- Keeps a robot's battery from shifting sideways or lifting. It stays in place while the battery slides out lengthwise through it.
- Battery: 120 mm wide, 75 mm high, 3 kg, with edges rounded to 5 mm.
- Datum: the battery's middle line, on the level surface that it rests on. M5 screws go down into that surface at 150 mm across and 30 mm along.
- From 20 mm above the surface, leads pass on both sides, 64 mm from the middle line.
- Worst load: the robot lying on its side in a van, so that 30 N presses on one side at half height.
- Dry, indoors. 200 needed each year.

Since the battery must slide through, the strap is a fixed bridge and not a tensioned band. One strip of 1.5 mm steel, 50 mm wide, is laser-cut and bent four times into a hat.

Inside it measures 121 × 75.5 mm, which leaves the battery 0.5 mm at each side and above. Its outer faces lie 62 mm from the middle line, 2 mm short of the leads. A much thicker sheet would touch them.

If one leg alone took the sideways load, 30 N × 37.5 mm = 1.1 N m would act on 50 × 1.5² / 6 = 18.8 mm³. That is 60 MPa, well below yield.

The feet have slots of 7 × 5.5 mm, long across the battery, so that errors in the bends do not pull the legs inward. The strip is zinc plated after bending.

The model, in FreeCAD:

```python
"""Battery strap."""

import FreeCAD as App
import Part
from FreeCAD import Vector

BATTERY = (120, 186, 75)
HOLDER_PLAY = 0.5
STRAP_T = 1.5
STRAP_W = 50
STRAP_PITCH = (150, 30)
CLEAR = {2.5: 2.9, 3: 3.4, 4: 4.5, 5: 5.5, 6: 6.6, 8: 9}  # ISO 273 medium
SIDES = (1, -1)  # the robot's left is +x


def grid(pitch, x=0, y=0):
    """Four corners of a rectangle."""
    return [(x + i * pitch[0] / 2, y + j * pitch[1] / 2) for i in SIDES for j in SIDES]


def left(start, end):
    """Unit vector square to the left of a line in the XZ plane."""
    d = (end - start).normalize()
    return Vector(-d.z, 0, d.x)


def bent(line, t, r, width):
    """A strip bent square along the corners (x, z) of its middle line, with inner radius r; it lies about y = 0."""
    points = [Vector(x, -width / 2, z) for x, z in line]
    middle = r + t / 2
    sides, starts, ends = [], [], []
    for d in (t / 2, -t / 2):
        edges = []
        start = last = points[0] + left(points[0], points[1]) * d
        for before, corner, after in zip(points, points[1:], points[2:]):
            a = (before - corner).normalize()
            b = (after - corner).normalize()
            centre = corner + (a + b) * middle
            # smaller on the inside of the bend, larger on the outside
            radius = middle - d * b.dot(left(before, corner))
            p1 = centre - b * radius
            p2 = centre - (a + b).normalize() * radius
            p3 = centre - a * radius
            edges += [Part.makeLine(last, p1), Part.Arc(p1, p2, p3).toShape()]
            last = p3
        end = points[-1] + left(points[-2], points[-1]) * d
        edges.append(Part.makeLine(last, end))
        sides.append(edges)
        starts.append(start)
        ends.append(end)
    outline = sides[0] + [Part.makeLine(*ends)] + sides[1][::-1] + [Part.makeLine(*starts)]
    return Part.Face(Part.Wire(outline)).extrude(Vector(0, width, 0))


def slot(length, width, height, x, y):
    """A slot along x, centred on (x, y), standing on z = 0."""
    r, s = width / 2, (length - width) / 2
    outline = Part.Wire([
        Part.makeLine(Vector(x - s, y - r, 0), Vector(x + s, y - r, 0)),
        Part.Arc(Vector(x + s, y - r, 0), Vector(x + s + r, y, 0), Vector(x + s, y + r, 0)).toShape(),
        Part.makeLine(Vector(x + s, y + r, 0), Vector(x - s, y + r, 0)),
        Part.Arc(Vector(x - s, y + r, 0), Vector(x - s - r, y, 0), Vector(x - s, y - r, 0)).toShape(),
    ])
    return Part.Face(outline).extrude(Vector(0, 0, height))


def make_battery_strap():
    """Stays in place: the battery slides through it."""
    t, half, foot = STRAP_T, BATTERY[0] / 2 + HOLDER_PLAY + STRAP_T / 2, STRAP_PITCH[0] / 2 + 8
    top = BATTERY[2] + HOLDER_PLAY + t / 2
    strap = bent([(-foot, t / 2), (-half, t / 2), (-half, top), (half, top), (half, t / 2), (foot, t / 2)], t, t, STRAP_W)
    return strap.cut([slot(7, CLEAR[5], t, x, y) for x, y in grid(STRAP_PITCH)])


result = make_battery_strap()
Part.show(result)
```
